Hair winds itself round the side brushes of our robot vacuum and creeps up the shaft into a plain, ungreased plastic bearing. I'd like a barrier at that point.

The shaft is 4.4 mm in diameter there and turns at 160 rpm with only 0.035 N m behind it, so the barrier must hardly brake it. Above is the flat ABS face of the chassis, about 45 mm across, where the bearing's 4.6 mm bore comes out. Below, 1.3 mm from that face, the brush's flat hub turns with the shaft, and both can rise by 0.3 mm when the floor pushes the brush up. The brush is pulled off by hand for cleaning, and the barrier should stay behind. Each robot has two such places, which makes 200,000 a year.

Felt catches hair and grit, and gives way where it touches the shaft. A lip seal would grip too hard for a drive of 0.035 N m.

The washer is 1 mm thick, so 0.3 mm is free above the turning hub. When the floor pushes the brush up, that gap closes, and the hub just reaches the felt. The glue's film, or felt a little over 1 mm thick, makes it rub there; how much that brakes the brush is to be tested. Its bore is 4.4 mm, the same as the shaft, so the felt closes round the shaft without a squeeze that would brake it. In its 4.6 mm bearing the shaft can shift by 0.1 mm, which opens as much on one side: too little for a tangle of hair, though a single fine one may slip in. At 12 mm outside, the ring is 3.8 mm wide. That gives enough area to glue it to the chassis, where it stays when the brush comes off.

It is die cut from sheet. How long the felt keeps out fine hair is to be tested.

The part in build123d (millimetres):

```python
"""Felt washer."""

from build123d import *

DRAFT = 1
JOURNALS = (4.4, 3.6)
FELT = (12, 1)


def disc(d, *centres):
    with BuildSketch() as sketch:
        with Locations(*(centres or [(0, 0)])):
            Circle(d / 2)
    return sketch.sketch


def prism(sketch, z0, z1, taper=DRAFT):
    """The sketch extruded from height z0 to z1; it narrows by the taper as it goes."""
    neutral, solids = Plane((0, 0, z0), z_dir=(0, 0, z1 - z0)), []
    for face in sketch.faces():
        solid = Solid.extrude(Pos(Z=z0) * face, (0, 0, z1 - z0))
        walls = [f for f in solid.faces() if abs(f.normal_at().Z) < 0.5]
        solids.append(solid.draft(walls, neutral, taper) if taper else solid)
    return solids


def pad(sketch, z0, z1, taper=DRAFT):
    add(prism(sketch, z0, z1, taper))


with BuildPart() as washer:
    pad(disc(FELT[0]) - disc(JOURNALS[0]), 0, FELT[1], 0)

result = washer.part
```
